Design the former that carries a resistor's wire: 164 turns of 0.1 mm, 13.1 m in all, live at 800 V and up to 275 °C. Origin at the case's centre, leads toward −x.

- Earthed case: sides at y = ±31.8, far wall at x = 96.5. Spacers in two opposite corners have inner faces at x = ±81, y = ±23.5. Creepage is 11.4 mm.
- Ceramic lead bushes end at x = −86.5. A 70 N push on a lead arrives there and must reach the far wall.
- Two flat terminals on the upper face, centred at x = ±71.5, each held by 3 mm eyelets at y = ±4.
- Each terminal's crimp barrel is centred 1.0 mm in x and 12.4 mm in y from its terminal's centre, its axis turned 15° clockwise. An anvil must reach it from below. The 4 mm braid leaving its outer end dips 0.6 mm below the upper face.

Build rate is 3,000 a year.

The wire's length sets the width. Each turn must average 13,100/164 = 80 mm, which a 1 mm card gives at 38 mm wide. The turns then stand 12.2 mm from the case's sides, or 11.9 mm with the card's 0.3 mm play taken up.

Mica sheet bears the heat and is cut on a steel-rule die. A 134 mm waist holds the turns between shoulders 63 mm wide, so the winding cannot creep along.

Tongues 46.4 mm wide pass between the spacers. One ends against the bushes and the other 0.3 mm from the far wall.

Along each barrel lies a window of 15 × 6.5 mm, turned by the same 15° and shifted 4.5 mm outward. It admits the anvil and leaves the dipping braid over 1 mm on each side. The web between window and bush is only 3.7 mm wide, so the 70 N push is to be tested. The eyelet holes are 3.1 mm.

The model, in OpenSCAD:

```openscad
// Card. Its lead end backs the bushes. x and y run from the case's centre, z from the card's underside.

$fn = 96;

LENGTH = 195;
WIDTH = 68;
SHEET = 1;
BEND_R = 1;
FOLD = BEND_R + SHEET;
SHELL_GAP = 0.2;
COVER_W = WIDTH - 2 * (SHEET + SHELL_GAP);
EAR_Y = 27.5;
EAR_X = LENGTH / 2 - SHEET - SHELL_GAP;
SPACER_L = 13;
SPACER_W = 8;
SPACER_PLAY = 0.3;
SPACER_X = EAR_X - FOLD - SPACER_PLAY - SPACER_L / 2;
CARD_T = 1;
MICA_PLAY = 0.3;
MICA_R = 0.5;
MICA_W = COVER_W - 2 * (SHEET + MICA_PLAY);
FACE_L = 2 * (SPACER_X - MICA_PLAY) - SPACER_L;  // between the spacers
TONGUE_W = 2 * (EAR_Y - MICA_PLAY) - SPACER_W;
CREEPAGE = 11.5;  // from live metal to earth; 800 V asks for 11.4
EDGE_ROOM = 1;  // for the turns, round the card's edges
WOUND_L = 132;
WOUND_W = MICA_W - 2 * (CREEPAGE + EDGE_ROOM);
TAG_GAP = 2;  // from the end turns to the terminals
WAIST_L = WOUND_L + TAG_GAP;
// along each barrel, for the crimp's anvil and the braid
WINDOW_L = 15;
WINDOW_W = 6.5;
WINDOW_SHIFT = 4.5;
TAG_W = 7;
TAG_L = 17;
TAG_X = WOUND_L / 2 + TAG_GAP + TAG_W / 2;
// the flag leans, so that the near barrel aims at its bush and the far one into its loop
FLAG_L = 4;
FLAG_SKEW = 15;
EYELET_HOLE = 3.1;
EYELET_PITCH = 8;
EYELETS = [for (i = [-1, 1], j = [-1, 1]) [i * TAG_X, j * EYELET_PITCH / 2]];
BUSH_L = 10;
BUSH_X = SHEET - LENGTH / 2;
eps = 0.01;

module barrel() {
    translate([0, TAG_L / 2]) rotate(-FLAG_SKEW) translate([0, FLAG_L]) children();
}

// Fills the cover, but for the corners where spacers, ears and rivet tails stand.
module mica_outline(play) {
    square([LENGTH - 2 * (SHEET + play), TONGUE_W], center = true);
    square([FACE_L, COVER_W - 2 * (SHEET + play)], center = true);
}

// Rounds every corner, inner and outer.
module fillet_corners(r) {
    offset(r = r) offset(r = -2 * r) offset(delta = r) children();
}

module card_outline() {
    difference() {
        mica_outline(MICA_PLAY);
        // room for the bushes
        translate([-LENGTH, -WIDTH / 2])
            square([LENGTH + BUSH_X + BUSH_L, WIDTH]);
        // the waist keeps the turns in place
        for (side = [-1, 1])
            translate([0, side * MICA_W / 2])
                square([WAIST_L, MICA_W - WOUND_W], center = true);
        for (end = [-1, 1])
            translate([end * TAG_X, 0]) barrel() translate([end * WINDOW_SHIFT, 0])
                square([WINDOW_L, WINDOW_W], center = true);
    }
}

module card() {
    difference() {
        linear_extrude(CARD_T) fillet_corners(MICA_R) card_outline();
        for (p = EYELETS)
            translate([p[0], p[1], -eps])
                cylinder(d = EYELET_HOLE, h = CARD_T + 2 * eps);
    }
}

card();
```
